A toy quadcopter holds its height by an air pressure sensor, which gusts from the rotors and stray light would upset. Something must shield it and still let the pressure through.

- The sensor is 2.5 x 2 mm and 0.95 mm high, on a circuit board, with a tiny vent in its top that must stay clean.
- The cover's underside is about 3.3 mm above the board over the sensor's middle. Within the collar it slopes, from 2.8 mm on one side to 4.9 mm on the other; over the sensor itself it is 3.9 mm at most.
- A round collar of 4.6 mm bore hangs from the cover over the sensor and ends 1.6 mm above the board.
- The shield is fitted into the cover before that is lowered on, and must not drop out meanwhile.
- It must not press hard on the sensor.

Open-cell foam slows a gust but lets steady pressure through, and it is soft enough to lie on the sensor. I cut a plain disc of black foam, 5.5 mm across and 4 mm thick; a pale foam would let light through.

It is 0.9 mm wider than the collar, so it grips there by its own squeeze while the cover is turned over. That does away with adhesive, which could creep or give off vapour into the vent.

The 4 mm thickness is 0.7 mm more than the gap from board to cover over the sensor's middle, but 0.9 mm less than the gap on the high side. There the sensor can push the disc up into the slope as the cover shuts, so that it hangs up to 0.9 mm clear of the board and lets light in under its edge. Round the rest of the sensor, whose longest diagonal is 3.2 mm, it closes down on the board. The light on the high side meets the closed side of the sensor's metal lid, not the vent: above the sensor there is at most 3.9 - 0.95 = 2.95 mm of room, so the 4 mm disc stays squeezed on its top by about 1 mm or more, however it is put in. A disc with no holes or steps comes off plain strip with one stroke of a steel-rule die.

The model, in FreeCAD:

```python
"""Sensor foam."""

import FreeCAD as App
import Part
from FreeCAD import Vector

FOAM_D = 5.5
FOAM_T = 4

foam = Part.makeCylinder(FOAM_D / 2, FOAM_T)

result = foam
Part.show(result)
```
